Each robot arm has three small belt drives, and each of their motors needs a carrier that slides to tension the belt; that makes 1,200 a year. The motor has a 60 mm square flange, a 50 mm pilot 3 mm long, and four M5 screws on a 70 circle at 45°. From the motor's axis, the seat has M4 threads at ±20 along the belt and ±37 across it, on ledges that begin 31.5 to 33 mm from the middle. The carrier must move at least 1.5 mm each way, pushed at one end by an eccentric. The tightest seat lies in a recess 86 mm wide that ends in a half circle of 43 mm radius, centred 25 mm beyond the axis. The belt pulls about 75 N at rated torque.

The carrier must centre the motor, hold its threads and slide flat. It is milled from 6061 plate, then turned over and faced to 8 mm. That thickness gives the M5 screws 8 mm of thread, and the 50 mm bore takes the pilot.

At 72 x 84 mm the plate spans the ledges and has 1 mm on each side in the recess. Four slots, 4.5 mm wide with 4 mm between their end centres, give 2 mm each way. They run along the belt, so the motor can't be clamped askew by much.

The corners have a 4 mm radius. A square corner would stand 43.4 mm from the centre of the recess's end and foul its 43. The rounded one fits and leaves about 1.8 mm of travel outward in that seat, a little less than the slots allow. The plain end edge serves as the eccentric's track.

CAD program (build123d, mm):

```python
"""Motor plate."""

import math
from typing import NamedTuple
from build123d import *

UP, DOWN, FAR, NEAR, REAR, FRONT = (Vector(v) for v in ((0, 0, 1), (0, 0, -1), (0, 1, 0), (0, -1, 0), (1, 0, 0), (-1, 0, 0)))
BELOW = (Align.CENTER, Align.CENTER, Align.MAX)
LEAD_IN = 0.5  # chamfer on pilots and bearing seats
RAMP_L, RAMP_ANGLE = 2.5, 30  # lead-in of a bore that an O-ring is pushed into; the angle is the chamfer mill's
PITCH = {3: 0.5, 4: 0.7, 5: 0.8, 6: 1, 8: 1.25, 10: 1.5, 16: 2}
TAP_DRILL = {3: 2.5, 4: 3.3, 5: 4.2, 6: 5, 8: 6.8, 10: 8.5}
CLEAR = {3: 3.4, 4: 4.5, 5: 5.5, 6: 6.6, 8: 9, 10: 11}


class Holes(NamedTuple):
    """A pattern of like holes: their mouths, the way out of the metal, the size and the full depth."""
    at: list
    way: Vector
    d: float
    depth: float
    kind: str = "blind"  # blind, through, reamed, reamed through, tapped, tapped through
    pitch: float = 0  # of a fine thread


class Bore(NamedTuple):
    """A round recess from its mouth inward; one that fits a pilot or a bearing has a lead-in, and a long one if an O-ring passes it."""
    at: Vector
    way: Vector
    d: float
    depth: float
    fit: bool = False
    ramp: bool = False


def facing(at, way, x=None):
    """A place whose z points along way."""
    return Plane(origin=at, z_dir=way, x_dir=x or (FAR if abs(way.X) > 0.9 else REAR)).location


def circle_of(centre, way, pcd, count, start=0):
    """The points of a bolt circle."""
    return [(facing(centre, way) * Rot(0, 0, start + 360 * k / count) * Pos(pcd / 2, 0, 0)).position for k in range(count)]


class Servo(NamedTuple):
    frame: float
    flange_t: float
    pcd: float
    screw_m: int
    pilot_d: float
    pilot_l: float
    shaft_d: float
    shaft_l: float
    key: float
    body_l: float
    brake_l: float
    encoder_l: float


SERVO_200 = Servo(60, 8, 70, 5, 50, 3, 11, 25, 4, 56, 26, 18)  # the smaller motor, on two of the drives; the third drive's has the same flange, screws and pilot
PLATE_SIZE, PLATE_T, PLATE_SLOTS, PLATE_TRAVEL = (72, 84), 8, (20, 37), 4  # motor plate


def drill(*patterns):
    """Cuts hole patterns into the part that is being built; a blind thread has its core hole below it."""
    for h in patterns:
        with Locations(*[facing(p, h.way) for p in h.at]):
            Cylinder(h.d / 2, h.depth, align=BELOW, mode=Mode.SUBTRACT)
            if h.kind == "tapped":
                Cylinder(core_d(h) / 2, h.depth + 2 * (h.pitch or PITCH[h.d]), align=BELOW, mode=Mode.SUBTRACT)


def core_d(h):
    return h.d - h.pitch if h.pitch else TAP_DRILL[h.d]


def lead_in(b):
    """The width and the length of a bore's lead-in."""
    return (RAMP_L * math.tan(math.radians(RAMP_ANGLE)), RAMP_L) if b.ramp else (LEAD_IN, LEAD_IN)


def bore(*bores):
    """Cuts round recesses into the part that is being built."""
    for b in bores:
        with Locations(facing(b.at, b.way)):
            Cylinder(b.d / 2, b.depth, align=BELOW, mode=Mode.SUBTRACT)
            if b.fit:
                width, length = lead_in(b)
                Cone(b.d / 2, b.d / 2 + width, length, align=BELOW, mode=Mode.SUBTRACT)


CORNERS = [(sx, sy) for sx in (-1, 1) for sy in (-1, 1)]
PLATE_BORE = Bore(Vector(0, 0, 0), DOWN, SERVO_200.pilot_d, PLATE_T, True)
PLATE_THREADS = Holes(circle_of((0, 0, 0), DOWN, SERVO_200.pcd, 4, 45), DOWN, 5, PLATE_T, "tapped through")
PLATE_SLOT_POINTS = [(sx * PLATE_SLOTS[0], sy * PLATE_SLOTS[1]) for sx, sy in CORNERS]
PLATE_R = 4

with BuildPart() as plate:
    with BuildSketch():
        RectangleRounded(*PLATE_SIZE, PLATE_R)
        with Locations(*PLATE_SLOT_POINTS):
            SlotCenterToCenter(PLATE_TRAVEL, CLEAR[4], mode=Mode.SUBTRACT)
    extrude(amount=PLATE_T)
    bore(PLATE_BORE)
    drill(PLATE_THREADS)

result = plate.part
```
